At the elbow of a small robot arm, a belt has to turn the forearm. Distances along the elbow's 8 mm shaft are from its collar. This part runs on two 698 bearings (8 x 19 x 6) in the first 17 mm; at 18 begins the upper arm's 30 mm round head. The belt, 2GT and 6 wide, has its middle at 10.5 and needs 64 teeth. The forearm is a 20 x 20 profile with 6 mm slots. It starts 22.5 from the axis, its middle at 17, so the belt passes between pulley and profile. A second belt, farther along the shaft, pulls the profile toward the elbow. If the arm is blocked, the drive gives 0.86 N m. The head carries a stop block 130 degrees wide, from 18 to 24 along the shaft and out to radius 20.5, facing back along the upper arm, and the bend must end at 95 degrees each way. Fifty a year, no tooling.

Because the belt runs between pulley and profile, I join them by a plate on the collar's side. I use all the room up to the belt there, 7 mm, and 20 mm of width. At 0.86 N m its bending stress is 0.86 / (7 x 20² / 6 mm³), about 2 MPa, which is low for PA12. Past the neck the plate thins to 3, since two 2.85 mm tabs now grip the profile as well, each with two M5 screws into slot nuts.

Sintered nylon gives clean 2 mm teeth and makes pulley, plate and tabs one piece. The bearing seats are bored afterwards.

On the far side of the belt, a 12 mm wide nose reaches out to the profile's end and takes the second belt's pull. A lug 40 degrees wide stands beside the round head and meets the stop block: 180 - 65 - 20 = 95 degrees.

CAD program (CadQuery, mm):

```python
"""Forearm bracket."""

import math
import cadquery as cq

LEAD_IN, FORK_LEAD_IN = 0.4, 0.8
PRINT_PLAY = 0.3  # where a print slips over its mate
PITCH, PITCH_LINE = 2, 0.254
BELT_TOOTH_R = 0.56
TOOTH_DEPTH, FLANK_R, FLANK_OFF, TIP_ROUND, GROOVE_PLAY = 0.75, 1, 0.4, 0.15, 0.05  # the 2GT form
BIG_TEETH = 64
TRACK, RIM, DISC_D = 7, 1, 41
M5_CLEAR = 5.3
SMALL_BEARING = (8, 19, 6, 11.5)  # 698
_, SEAT_D, SEAT_L, _ = SMALL_BEARING
WEB_D, WEB_RELIEF = 16, 0.5
PRESS = 0.06
HUB_PCD, HUB_HOLE = 25, 3.2
LINK_W = 20
LINK_START = 22.5
TAB_T, TAB_L, PLATE_T = 3, 25, 3
TAB_W, FORK_W = LINK_W + 2 * TAB_T, LINK_W + PRINT_PLAY
TAB_HOLES = (28, 43)
PLATE_HOLES = (25, 40)
NOSE_W, NECK_ROUND = 12, 1
FORE_NECK = 7
HEAD_D = 30
ELBOW_LUG = (20, HEAD_D / 2 + 0.75, DISC_D / 2, 6)
FORE_W = FORE_NECK + TRACK + 3 * RIM
SPACER_D = 11


def polar(r, angle, start=(0, 0)):
    return start[0] + r * math.cos(math.radians(angle)), start[1] + r * math.sin(math.radians(angle))


def tip_r(teeth):
    return teeth * PITCH / math.tau - PITCH_LINE


def toothed(teeth):
    """A 2GT pulley's section: each groove has a round bottom, flanks that open toward its mouth, and rounded lips."""
    tip, crown, flank = tip_r(teeth), BELT_TOOTH_R + GROOVE_PLAY, FLANK_R + GROOVE_PLAY
    centre = tip - TOOTH_DEPTH + BELT_TOOTH_R
    x, y = polar(crown, math.degrees(math.atan2(FLANK_OFF, centre - tip)), (centre, 0))
    groove = (
        cq.Workplane("XY")
        .moveTo(tip, FLANK_OFF - flank)
        .radiusArc((x, -y), flank)
        .threePointArc((centre - crown, 0), (x, y))
        .radiusArc((tip, flank - FLANK_OFF), flank)
        .close()
        .val()
    )
    return (
        cq.Sketch()
        .circle(tip)
        .parray(0, 0, 360, teeth)
        .face(groove, mode="s")
        .reset()
        .vertices()
        .filter(lambda v: math.hypot(v.X, v.Y) > tip - GROOVE_PLAY)
        .fillet(TIP_ROUND)
    )


def sector(inner, outer, start, end, z):
    """Part of a ring, between two angles."""
    middle = (start + end) / 2
    return (
        cq.Workplane("XY", origin=(0, 0, z))
        .moveTo(*polar(inner, start))
        .lineTo(*polar(outer, start))
        .threePointArc(polar(outer, middle), polar(outer, end))
        .lineTo(*polar(inner, end))
        .threePointArc(polar(inner, middle), polar(inner, start))
        .close()
    )


def seats(width):
    """The room in a hub for two 698 bearings, one from each face. The web between them holds the spacer in line for the shaft."""
    r, web, pilot, step = (SEAT_D - PRESS) / 2, WEB_D / 2, SPACER_D / 2 + PRINT_PLAY, SEAT_L + WEB_RELIEF
    near = [(0, 0), (r + LEAD_IN, 0), (r, LEAD_IN), (r, SEAT_L), (web, SEAT_L), (web, step), (pilot + LEAD_IN, step), (pilot, step + LEAD_IN)]
    points = near + [(x, width - z) for x, z in reversed(near)]
    return cq.Workplane("XZ").polyline(points).close().revolve(360, (0, 0, 0), (0, 1, 0))


def tabs(z):
    """The two tabs. The forearm's profile, here called the link, slips between them, and the screws take up the play."""
    inner, outer, end = FORK_W / 2, TAB_W / 2, LINK_START + TAB_L
    return (
        cq.Workplane("XY", origin=(0, 0, z))
        .polyline([(LINK_START, inner), (end - FORK_LEAD_IN, inner), (end, inner + FORK_LEAD_IN), (end, outer),
                   (LINK_START + LEAD_IN, outer), (LINK_START, outer - 2 * LEAD_IN)])
        .close()
        .extrude(LINK_W)
        .mirror("XZ", union=True)
    )


def tab_holes(z):
    return cq.Workplane("XZ").pushPoints([(x, z) for x in TAB_HOLES]).circle(M5_CLEAR / 2)


def hub_holes():
    return cq.Workplane("XY").polarArray(HUB_PCD / 2, 0, 360, 4).circle(HUB_HOLE / 2)


neck = FORE_NECK
width = FORE_W

rim_z, end = neck + TRACK, LINK_START + TAB_L
plate = (
    cq.Workplane("XY")
    .circle(DISC_D / 2)
    .extrude(neck)
    .union(cq.Workplane("XY").rect(end, LINK_W, centered=(False, True)).extrude(neck))
    .union(
        cq.Workplane("XY", origin=(LINK_START + LEAD_IN, 0, 0))
        .rect(TAB_L - LEAD_IN, TAB_W, centered=(False, True))
        .extrude(neck)
    )
    .edges("|Z")
    .filter(lambda e: abs(abs(e.Center().y) - LINK_W / 2) < 0.01)
    .fillet(NECK_ROUND)
    .cut(cq.Workplane("XY").pushPoints([(x, 0) for x in PLATE_HOLES]).circle(M5_CLEAR / 2).extrude(neck))
)

# the neck alone takes a sideways push; beyond it the tabs help, and the plate runs out thin
rise = neck - PLATE_T
runout_r = (TAB_L**2 + rise**2) / (2 * rise)
runout = (
    cq.Workplane("XZ")
    .moveTo(LINK_START, 0)
    .radiusArc((end, rise), -runout_r)
    .lineTo(end, -1)
    .lineTo(LINK_START, -1)
    .close()
    .extrude(TAB_W, both=True)
)
pulley = cq.Workplane("XY", origin=(0, 0, neck)).placeSketch(toothed(BIG_TEETH)).extrude(TRACK)

# against the next belt's pull, the link's end bears on a nose; behind it stands the lug of the elbow's stops
rim = cq.Workplane("XY", origin=(0, 0, rim_z)).circle(DISC_D / 2).extrude(width - rim_z)
nose = (
    cq.Workplane("XY", origin=(0, 0, rim_z))
    .rect(LINK_START, NOSE_W, centered=(False, True))
    .extrude(width - rim_z)
)
arc, inner, outer, height = ELBOW_LUG
lug = sector(inner, outer, -arc, arc, width).extrude(height)

result = (
    plate.cut(runout)
    .union(pulley)
    .union(rim.union(nose))
    .cut(hub_holes().extrude(width))
    .union(lug)
    .union(tabs(neck))
    .cut(tab_holes(neck + LINK_W / 2).extrude(TAB_W, both=True))
    .cut(seats(width))
)
```
